This link carries the whole left leg of a 27 kg walking robot. It connects the output of the hip's roll drive to that of the yaw drive in the thigh below.

Origin on the roll axis, which runs along y; x left, y back, z up.

- Roll output: faces forward at y = -25, with a 28 mm pilot, six M4 threads on a 40 mm circle and a 4 mm dowel at radius 20, 18° from the x axis toward -z. It lies inside a fixed ring with a 58 mm bore, whose front face is y = -27.5.
- Yaw output: faces up at z = -56 on a vertical axis at y = -5, with the same pilot and circle. Its dowel is at radius 20 toward the back. The thigh's ring round it comes up to z = -56.5, out to a radius of 42.3 mm.
- Behind y = -27.5 the hip's body fills a radius of 43.3 mm about the roll axis. Above that axis its cover stands forward to y = -30.6. There it leaves the swinging ear a radius of 30.2 mm, and a width of 60 mm down to z = -33 and 73.6 mm from z = -43 on.
- In front, the room ends at y = -45.
- A cable with 3 mm plugs runs down the front of the roll output and then back to the yaw axis.
- Covers need 2.2 mm screws through at x = ±32, z = -49.5, and M2.5 threads at (13, -33, 12) and (-13, -33, -12).

Each hip drive can stall at 60 N m. Roll runs from -60 to 100°. 3,000 a year.

The outputs stand at right angles with the hip's body in the corner between them. So the link is an ear in front of that body and a flange beneath it, die cast in A380 with the die opening front to back.

The ear is 5 mm thick, from y = -33 to -28. The roll output lies deeper, inside the fixed ring, so a 55 mm hub reaches back to it with 1.5 mm clear all round. That makes the metal 8 mm thick at the countersunk screws.

One miss remains. More than 42 mm from the roll axis, the ear as drawn runs back to y = -27.5, where the hip's body begins, so it would rub there as it swings. The ear's plate must end at y = -28 over its whole width, which leaves 0.5 mm clear; flange and gussets stay as they are.

The leg's moment has to turn the corner, and a plain 5 mm plate would bend there. Four ribs up to 10 mm high stiffen the ear's front and stay within y = -43. Two gussets carry on over the flange, past its outer screws, and stay low enough for the hip's body. Pins core their roots, where the metal would otherwise be thick.

A 9 mm hole at z = -45.5 lets the cable through to the yaw axis, with room for a grommet.

CAD program (build123d, mm):

```python
"""Left hip yoke."""

import math
from functools import cache
from typing import NamedTuple
from build123d import *

LEFT = 1
O, X, Y, Z = Vector(0, 0, 0), Vector(1, 0, 0), Vector(0, 1, 0), Vector(0, 0, 1)
FRONT, BACK = -Y, Y
HIP_TILT, SHOULDER_TILT = 25, 15  # the hip pitch axes slope down, the shoulder pitch axes up
HIP_FACE = Vector(69, 0, -93)  # from the waist roll axis, as are all sizes of pelvis, waist and torso
HIP = Vector(88, 0, -161)
SHOULDER_FACE = Vector(82, 0, 238)
SHOULDER = Vector(134, 0, 230)
NECK = Vector(0, -4, 359)  # the head pitch axis lies up inside the helmet
HEAD, HEAD_YAW_Z = Vector(0, 0, -12), 42  # from that axis: the zero of the head's sizes, and the yaw output's face
WAIST_ROLL_Y, WAIST_YAW_Z = 45.5, 45.5
HIP_ROLL_Y = -28  # the back of the yoke's ear, whose hub reaches into the bracket's ring
HIP_YAW = Vector(0, -5, -56)  # from the hip roll axis
KNEE = Vector(0, 22, -224)  # from the hip roll axis
KNEE_X = 15
CALF_UPPER, CALF_LOWER = Vector(20.5, -5, -73), Vector(-20.5, -12, -132)  # output faces of the ankle drives
EAR_OFFSET = 31  # from a small module's axis to the ear that passes beside it
ARM_LENGTH = 95  # shoulder roll axis to the yaw output
ELBOW = Vector(0, -26, -176)  # from the shoulder roll axis; so far forward, the folded forearm clears the arm
ELBOW_X = 22  # output face of the elbow and head pitch drives; a spacer bridges to the ear
WRIST = Vector(0, 0, -ARM_LENGTH)  # from the elbow
STAY = 60
GROMMET_D = 9
YOKE_HOLE_Z = -45.5


class Mount(NamedTuple):
    """A cover screw: where its well's floor lies on the frame, and the way it points. With a grip it passes so much frame and cuts into the other cover's post, or ends in a stay of that length; without, the frame is tapped."""
    at: tuple
    way: Vector
    grip: float | None = None


HIP_ROLL_MOUNTS = [Mount((s * 32, -27.5, -49.5), FRONT, 5.5) for s in (1, -1)]
HIP_CAP_MOUNTS = [Mount((s * 13, -33, s * 12), BACK) for s in (1, -1)]


class Drive(NamedTuple):
    """A joint module. z runs out of the output face, which is z = 0."""
    name: str
    d: float
    length: float
    stand: float  # the output face stands so far before the mounting face
    recess: float  # z of the floor of the output's recess for the cable
    screw: int
    circle: float  # screws of the housing
    nose: float  # its pilot
    flange: float
    hub_circle: float  # screws of the output
    pilot: float
    hub_r: float  # radius of a link's flange on it
    bearing: tuple  # bore, circle of its rollers, pilot in the housing, width
    bosses: tuple  # circle and diameter of the carrier's three bosses
    gear: tuple  # outside, length, module
    stages: tuple  # from the motor on: teeth of the sun, width of the teeth
    motor: tuple  # outside, stack, length over the windings, air gap diameter, rotor bore, rim
    rating: tuple  # the motor's N m, rated and peak, and its turns a minute
    rotor_bearing: tuple
    shank: float  # across the flats of the first sun's hexagon
    tube: float
    tail_bearing: tuple  # carries the tube's far end, and the output's magnet, in the rotor shaft
    dowels: tuple  # of the output: number, diameter, length, and how far they stand in the link


LARGE = Drive("Large", 78, 56, 5.5, -8, 4, 68, 58, 54, 40, 28, 26, (47, 54.5, 61, 8), (38, 6), (62, 13, 0.65), ((20, 3), (20, 6)), (70, 10, 20, 51, 40, 2), (0.75, 2.2, 5300), (15, 21, 4), 11, 8, (8, 14, 4), (1, 4, 10, 4))
SMALL = Drive("Small", 58, 55, 4.5, -6.5, 3, 50, 42, 38, 26, 18, 18, (32, 39.5, 44, 7.5), (26, 4.5), (45, 12, 0.45), ((20, 2.6), (20, 5.4)), (50, 14, 22, 35, 26, 1.6), (0.42, 1.2, 9200), (12, 18, 4), 8.5, 6, (6, 12, 4), (1, 3, 10, 3))
LONG = SMALL._replace(name="Shoulder", length=61, gear=(45, 18, 0.45), stages=((20, 2.4), (40, 3.6), (40, 6.6)), dowels=(3, 4, 16, 7))  # shoulder roll: the small module with a third stage, and hardened dowels for its torque
PRESS = 0.02
GAP = 0.5  # between a frame's ring and the link that turns in front of it
STOCK = 0.5
CAST_DRAFT, TALL_DRAFT = 2, 0.6
CLEARANCE = {2: 2.4, 2.5: 2.9, 3: 3.4, 4: 4.5, 6: 6.6}
TAP_DRILL = {2: 1.6, 2.5: 2.05, 3: 2.5, 4: 3.3, 5: 4.2}
HEAD_D = {3: 6.72, 4: 8.96}  # ISO 10642
POINT = 0.3  # length of a 118 degree drill's point, in diameters
YAW_RIB, EAR_RIB = (14.4, 27.2, -45), (21, 25, 29)  # hip yoke: x from, x to and top of the ribs on its flange; x of the ear's ribs, inside low, inside high and outside
RING_LIFT = {"elbow": 3, "forearm roll": 3, "hip roll": 3}  # a ring that is so much thicker, toward the link that turns before it
HUB_T = {"hip roll": 5 + RING_LIFT["hip roll"], "shoulder roll": 8, "elbow": 5, "head pitch": 5, "upper calf": 6.5, "lower calf": 6.5}  # flanges that are thicker than a module's ring
FACING = Plane(origin=(0, 0, 0), x_dir=X, z_dir=FRONT)  # outlines in x and z, heights toward the front
SIDEWAYS = Plane.YZ  # outlines in y and z, heights along x


def slope(degrees):
    return math.tan(math.radians(degrees))


def both(half):
    """A symmetric outline from its half on the +x side."""
    half = [p for p in half if p[0]]
    return [*half, *((-u, v, r) for u, v, r in reversed(half))]


def box_outline(u0, u1, v0, v1, r=0):
    return [(u0, v0, r), (u1, v0, r), (u1, v1, r), (u0, v1, r)]


def outline(corners, inset=0, height=0):
    """A closed wire through corners (u, v, radius), set in by inset."""
    points = [Vector(u, v, height) for u, v, _ in corners]
    hand = math.copysign(1, sum(a.X * b.Y - b.X * a.Y for a, b in zip(points, points[1:] + points[:1])))
    ways = [(b - a).normalized() for a, b in zip(points, points[1:] + points[:1])]
    turns = [math.atan2(a.cross(b).Z, a.dot(b)) for a, b in zip(ways[-1:] + ways, ways)]
    points = [p + Z.cross(a + b) * (hand * inset / (1 + a.dot(b))) for p, a, b in zip(points, ways[-1:] + ways, ways)]
    radii = [max(r - inset * math.copysign(1, turn * hand), 0.8) if r else 0 for (_, _, r), turn in zip(corners, turns)]
    legs = [r * math.tan(abs(turn) / 2) for r, turn in zip(radii, turns)]
    room = [min(1, ((b - a).length - 0.2) / max(p + q, 1e-9)) for a, b, p, q in zip(points, points[1:] + points[:1], legs, legs[1:] + legs[:1])]
    ends, edges = [], []
    for k, point in enumerate(points):
        leg = legs[k] * min(room[k - 1], room[k])
        ends.append((point - ways[k - 1] * leg, point + ways[k] * leg))
    for k, (start, end) in enumerate(ends):
        if radii[k]:
            edges.append(Edge.make_tangent_arc(start, ways[k - 1], end))
        edges.append(Edge.make_line(end, ends[(k + 1) % len(ends)][0]))
    return Wire(edges)


def prism(corners, start, end, at=Plane.XY, draft=0, inset=0):
    """The outline from one height to another; it narrows toward the end by the draft."""
    if not draft:
        return Solid.extrude(at * Face(outline(corners, inset, start)), at.z_dir * (end - start))
    return Solid.make_loft([at * outline(corners, inset, start), at * outline(corners, inset + slope(draft) * abs(end - start), end)], ruled=True)


def peg(at, way, radius, length, draft=0):
    """A cylinder from a point along a direction; it narrows by the draft."""
    plane = Plane(origin=at, z_dir=way)
    return Solid.make_cone(radius, radius - slope(draft) * length, length, plane) if draft else Solid.make_cylinder(radius, length, plane)


def spun(profile, at=Plane.XY):
    """A solid of revolution from (radius, height, corner radius) or (radius, height)."""
    corners = [(*p, 0)[:3] for p in profile]
    return at * Solid.revolve(Plane.XZ * Face(outline(corners)), 360, Axis.Z)


def handed(part, side):
    """The piece as drawn, or its mirror image for the right side."""
    return part if side == LEFT else part.mirror(Plane.YZ)


def shoulder_plane(side):
    """The shoulder pitch output face, z outward."""
    tilt = math.radians(SHOULDER_TILT)
    return Plane(origin=(side * SHOULDER_FACE.X, 0, SHOULDER_FACE.Z), x_dir=(-side * math.sin(tilt), 0, math.cos(tilt)), z_dir=(side * math.cos(tilt), 0, math.sin(tilt)))


def hip_plane(side):
    """The hip pitch output face, z outward."""
    tilt = math.radians(HIP_TILT)
    return Plane(origin=(side * HIP_FACE.X, 0, HIP_FACE.Z), x_dir=(side * math.sin(tilt), 0, math.cos(tilt)), z_dir=(side * math.cos(tilt), 0, -math.sin(tilt)))


class Cut(NamedTuple):
    """A round face that is milled at a point, looking along way, with a bore in its middle; metal stands no higher over it than stock."""
    at: Vector
    way: Vector
    d: float
    bore: float = 0
    depth: float = 0
    stock: float = 3


class Bore(NamedTuple):
    """A hole from a point along way: plain, countersunk, reamed, or tapped over its thread length."""
    at: Vector
    way: Vector
    d: float
    depth: float
    sink: float = 0
    ream: bool = False
    thread: float = 0
    lead: float = 1.2  # the tool cuts from so far before the point


class Casting(NamedTuple):
    """A die casting, the way that its die opens, and what is machined. cores, steps: steel of the ejector half, and of the cover half, that reaches past the parting; slides: (steel, the way it draws)."""
    blank: Solid
    pull: Vector
    parting: float
    cuts: list
    bores: list
    cores: tuple = ()
    slides: tuple = ()
    steps: tuple = ()


def clearance(at, way, screw, depth, sunk=True):
    return Bore(Vector(at), way, CLEARANCE[screw], depth, HEAD_D[screw] if sunk else 0)


def tapped(at, way, screw, thread):
    return Bore(Vector(at), way, screw, thread + 1.5, thread=thread)


def drilled(bore):
    """What drill, tap and countersink take out."""
    at, way, d, depth, sink, ream, thread, lead = bore
    core = (TAP_DRILL[d] if thread else d) / 2
    steps = [(sink / 2 + lead, -lead), (d / 2, (sink - d) / 2)] if sink else [(d / 2, -lead)]
    steps += [(d / 2, thread), (core, thread)] if thread else []
    steps += [(core, depth), *([(core - 0.1, depth)] if ream else [])]
    return spun([(0, -lead), *steps, (0, steps[-1][1] + 2 * POINT * steps[-1][0])], Plane(origin=at, z_dir=way))


def milled(cut):
    face = [peg(cut.at, cut.way, cut.d / 2, cut.stock)] if cut.d else []
    return face + ([peg(cut.at + cut.way, -cut.way, cut.bore / 2, cut.depth + 1)] if cut.bore else [])


@cache
def machined(casting_of, *which):
    casting = casting_of(*which)
    with BuildPart() as part:
        add(casting.blank)
        for cut in casting.cuts:
            add(milled(cut), mode=Mode.SUBTRACT)
        add([drilled(bore) for bore in casting.bores], mode=Mode.SUBTRACT)
    return part.part


def round_about(at, d, z, count=6, first=30):
    """Points on a screw circle of a plane."""
    return [at.from_local_coords((d / 2 * math.cos(a), d / 2 * math.sin(a), z)) for a in (math.radians(first + k * 360 / count) for k in range(count))]


def plate_t(drive):
    return drive.stand - GAP


def flange_seat(drive, at, face=None, sunk=True, t=None):
    """The face, pilot bore, dowel holes and screws by which a frame sits on an output. Holes close beside a plate are plain, and drilled from the face."""
    t = t or plate_t(drive)
    cut = Cut(at.origin, -at.z_dir, face or 2 * drive.hub_r + 2, drive.pilot, t + 1.5)
    dowels = [Bore(p, at.z_dir, drive.dowels[1] + PRESS, t + 1.5, ream=True) for p in dowel_places(drive, at)]
    return [cut], [*dowels, *(clearance(p, at.z_dir * (-1 if sunk else 1), drive.screw, t + 1, sunk) for p in round_about(at, drive.hub_circle, t if sunk else 0))]


def seats(*parts):
    """Gathers (cuts, bores) pairs."""
    return [c for cuts, _ in parts for c in cuts], [b for _, bores in parts for b in bores]


def cover_holes(mounts, thread=5):
    """The frame's holes for cover screws."""
    return [], [tapped(at, way, 2.5, thread) if grip is None else Bore(Vector(at), way, CLEARANCE[2], grip + 1) for at, way, grip in mounts if grip not in (0, STAY)]


def standing_flange(drive, at, pull, depth, gusset=0, height=0):
    """A round flange that stands on a plate, depth from the plate's outer face to its axis; on one side it may run out in a gusset, which ends so high."""
    r, lean = drive.hub_r, slope(TALL_DRAFT) * (depth + drive.hub_r)
    plane = Plane(origin=at.origin, x_dir=pull.cross(at.z_dir), z_dir=at.z_dir)
    profile = prism([(-r - lean, -depth, 0), (r + lean + gusset, -depth, 0), *[(r + gusset, height - depth, 6), (r, r / 2, 0)] * bool(gusset), (r, r, r - 0.5), (-r, r, r - 0.5)], -5, 15, plane)
    across = Plane(origin=at.origin, x_dir=at.z_dir, z_dir=pull)
    return profile & prism(box_outline(-0.3 - lean, plate_t(drive) + lean, -60, 60), -depth, r + 1, across, TALL_DRAFT)


def dowel_places(drive, at=Plane.XY, z=0):
    return round_about(at, drive.hub_circle, z, drive.dowels[0], 0)


def plane(origin, z, x):
    return Plane(origin=origin, x_dir=x, z_dir=z)


def clocked(v, axis, degrees):
    return v.rotate(Axis(O, axis), degrees)


HIP_AXIS, SHOULDER_AXIS = hip_plane(LEFT).z_dir, shoulder_plane(LEFT).z_dir
HIP_ROLL_FACE = Y * (HIP_ROLL_Y + RING_LIFT["hip roll"])
SEATS = {
    "waist roll": (LARGE, plane(Y * WAIST_ROLL_Y, FRONT, -Z), plane(Y * WAIST_ROLL_Y, FRONT, Z)),
    "waist yaw": (LARGE, plane(Z * WAIST_YAW_Z, Z, Y), plane(Z * WAIST_YAW_Z, Z, X)),
    "head pitch": (SMALL, plane(NECK + X * ELBOW_X, X, clocked(-Z, X, 60)), plane(X * ELBOW_X, X, -Z)),
    "head yaw": (SMALL, plane(Z * HEAD_YAW_Z - HEAD, -Z, X), plane(Z * HEAD_YAW_Z, -Z, -X)),
    "hip pitch": (LARGE, plane(HIP_FACE, HIP_AXIS, clocked(hip_plane(LEFT).x_dir, HIP_AXIS, -60)), plane(HIP_FACE - HIP, HIP_AXIS, Y)),
    "hip roll": (LARGE, plane(HIP_ROLL_FACE, FRONT, Z), plane(HIP_ROLL_FACE, FRONT, clocked(X, Y, 18))),
    "hip yaw": (LARGE, plane(HIP_YAW - KNEE, Z, -X), plane(HIP_YAW, Z, Y)),
    "knee": (LARGE, plane(X * KNEE_X, X, clocked(Z, X, 30)), plane(X * KNEE_X, X, Z)),
    "upper calf": (SMALL, plane(CALF_UPPER, X, clocked(Z, X, 30)), plane(X * CALF_UPPER.X, X, -Y)),
    "lower calf": (SMALL, plane(CALF_LOWER, -X, Z), plane(X * CALF_LOWER.X, -X, -Y)),
    "shoulder pitch": (LARGE, plane(SHOULDER_FACE, SHOULDER_AXIS, clocked(shoulder_plane(LEFT).x_dir, SHOULDER_AXIS, -120)), plane(SHOULDER_FACE - SHOULDER, SHOULDER_AXIS, shoulder_plane(LEFT).x_dir)),
    "shoulder roll": (LONG, plane(-Y * EAR_OFFSET, FRONT, -X), plane(-Y * EAR_OFFSET, FRONT, Z)),
    "shoulder yaw": (SMALL, plane(-Z * ARM_LENGTH, -Z, FRONT), plane(-Z * ARM_LENGTH - ELBOW, -Z, -X)),
    "elbow": (SMALL, plane(X * ELBOW_X, X, clocked(Z, X, -30)), plane(X * ELBOW_X, X, Z)),
    "forearm roll": (SMALL, plane(WRIST, -Z, X), plane(O, -Z, X)),
}


def driven(name):
    return SEATS[name][::2]


def cast(*solids, less=()):
    with BuildPart() as blank:
        add(list(solids))
        if less:
            add(list(less), mode=Mode.SUBTRACT)
    return blank.part


YOKE_HOLE = Vector(0, HIP_ROLL_Y - plate_t(LARGE), YOKE_HOLE_Z)


def hip_yoke_casting():
    outer, inner, r, t = plate_t(LARGE) - HIP_ROLL_Y, -HIP_ROLL_Y - STOCK, LARGE.hub_r, HUB_T["hip roll"]
    ear = peg(FRONT * outer, BACK, r + 3.5, outer - inner, CAST_DRAFT)
    hub = peg(FRONT * outer, BACK, LARGE.flange / 2 + 0.5, t + STOCK, CAST_DRAFT)  # reaches the output through the bracket's ring
    relief = peg(Y * HIP_ROLL_Y, BACK, LARGE.d / 2 + 3, 2 * STOCK, -CAST_DRAFT) - hub  # where it turns before that ring
    arm = prism(both([(36, HIP_YAW.Z + 0.3, 2), (36, -44, 3), (r + 3.4, -34, 6), (r + 3.4, 0, 0)]), outer, inner, FACING, CAST_DRAFT)
    low, high, outside = EAR_RIB
    ribs = [prism([(s * x, z, 1) for x, z in ((high, 3), (outside, 3), (outside, -55), (low, -55), (low, -21), (high, -9))], outer, outer + 10, FACING, CAST_DRAFT) for s in (1, -1)]
    ribs += [prism(box_outline(s * 8.5 - 2, s * 8.5 + 2, -55, -25, 1), outer, outer + 10, FACING, CAST_DRAFT) for s in (1, -1)]
    near, far, top = YAW_RIB  # gussets between the flange's screws carry the leg's moment round the corner
    flank = prism([(-outer, HIP_YAW.Z + 1, 0), (-outer, top + 1.6, 0), (0.3 - inner, top + 1.6, 0), (2.2 - inner, top, 2), (-20, top - 0.2, 8), (0, HIP_YAW.Z + 5, 0), (0, HIP_YAW.Z + 1.4, 0)], -40, 40, SIDEWAYS)
    ribs += [flank & prism([(s * x, y, 0) for x, y in ((near, -outer), (far + 0.2, -outer), (far - 0.4, -1), (24.4, -1), (24.2, -8.5), (near + 0.3, -14))], HIP_YAW.Z, 0) for s in (1, -1)]
    flange = standing_flange(*driven("hip yaw"), BACK, outer + HIP_YAW.Y)
    core = peg(FRONT * (outer + 1), BACK, LARGE.pilot / 2 - 1.2, t + 3, -3)
    pins = [peg((s * (near + far) / 2, -outer - 11, HIP_YAW.Z + 5.5), BACK, 2.6, 26, 1) for s in (1, -1)]  # core the gussets' roots along their neutral line
    return Casting(cast(ear, hub, arm, flange, *ribs, less=[core, relief, *pins]), BACK, -outer, *seats(flange_seat(*driven("hip roll"), LARGE.nose, t=t), flange_seat(*driven("hip yaw"), 96, False), cover_holes(HIP_ROLL_MOUNTS), cover_holes(HIP_CAP_MOUNTS, 6), ([], [Bore(YOKE_HOLE, BACK, GROMMET_D, 7)])), tuple(pins))


side = LEFT

result = handed(machined(hip_yoke_casting), side)
```
